A 230 V equipment bay in a mobile robot has a floor tray that stops short of the end panels, and a piece at each end, 60 a year, must carry the floor on. From the bay's middle, the tray ends at 420 mm, the end panel's inner face is at 473 mm and the side panels' are at 323 mm; within 48 mm of those sides a folded edge brings the end face in to 471 mm. Two 30 mm square posts stand at 290 mm each side, from 425 to 455 mm, and a 30 mm square bar between them lies under the floor. An inductive switch, 26 mm wide and 240 mm to one side, senses the end panel from 468 mm, and metal in front upsets it. No 12.5 mm probe may pass, but cooling air must get in.

Probe and air together ask for narrow gaps all round. A flat strip does that: it lies 2 mm short of every panel and 3 mm from the tray, so air enters and a probe does not.

The strip is 642 mm wide and 48 mm deep, laser-cut from 3 mm 5052, which welds to the bar beneath in short stitches. Its outer edge steps in by 2 mm near the corners to keep the same gap at the folded edges. Two notches, 32 mm wide and open toward the tray, pass the posts with 1 mm to spare.

A third notch, 34 mm wide and open to the end panel, takes away the metal in front of the switch, 4 mm clear on each side. The switch stands over that notch, and so closes it to the probe. The strip is cut the same for both ends; turned over, it puts the notch on the same side.

The part in FreeCAD (millimetres):

```python
"""Tray end. Lies on a lower cross bar and carries the tray's floor on, round the posts, to the panels. Drawn about the middle of the box."""

import FreeCAD as App
import Part
from FreeCAD import Vector

TUBE = 30
TUBE_R = 3
BOX_W = 650
BOX_L = 950
PANEL_T = 2
POST_X = 290
RETURN_W = 50
POST_Y = 440
TRAY_GAP, TRAY_JOINT = 2, 3  # the tray and its two end strips are the 230 V bay's floor; the fan draws its air through these gaps
TRAY_W = BOX_W - 2 * (PANEL_T + TRAY_GAP)
TRAY_L = 840
TRAY_T = 3
SENSE = (26, 85, 10)
SENSE_X = -240
SENSE_FREE = 4
SIDES = (1, -1)


def polygon(points, radius):
    """A plate of the tray's thickness, with its upright edges rounded."""
    corners = [Vector(x, y, -TRAY_T / 2) for x, y in points]
    plate = Part.Face(Part.makePolygon(corners + corners[:1])).extrude(Vector(0, 0, TRAY_T))
    return plate.makeFillet(radius, [e for e in plate.Edges if e.BoundBox.ZLength > TRAY_T / 2])


def rectangle(x, y, width, length, radius):
    """A rounded plate, centred on x, that begins at y."""
    left, right = x - width / 2, x + width / 2
    return polygon([(left, y), (right, y), (right, y + length), (left, y + length)], radius)


def both_sides(points):
    """An outline that is symmetric about y, from its right half."""
    return [*points, *[(-x, y) for x, y in reversed(points)]]


inner, outer, back = TRAY_L / 2 + TRAY_JOINT, BOX_L / 2 - PANEL_T - TRAY_GAP, POST_Y + TUBE / 2
step = BOX_W / 2 - RETURN_W - TRAY_GAP  # the side panels' returns begin here
part = polygon(both_sides([(TRAY_W / 2, inner), (TRAY_W / 2, outer - PANEL_T), (step, outer - PANEL_T), (step - PANEL_T, outer)]), 1)
for k in SIDES:
    part = part.cut(rectangle(k * POST_X, back + 1 - 2 * TUBE, TUBE + 2, 2 * TUBE, TUBE_R))
# no metal before the panel switch
part = part.cut(rectangle(SENSE_X, back, SENSE[0] + 2 * SENSE_FREE, TUBE, TUBE_R))

result = part
Part.show(result)
```
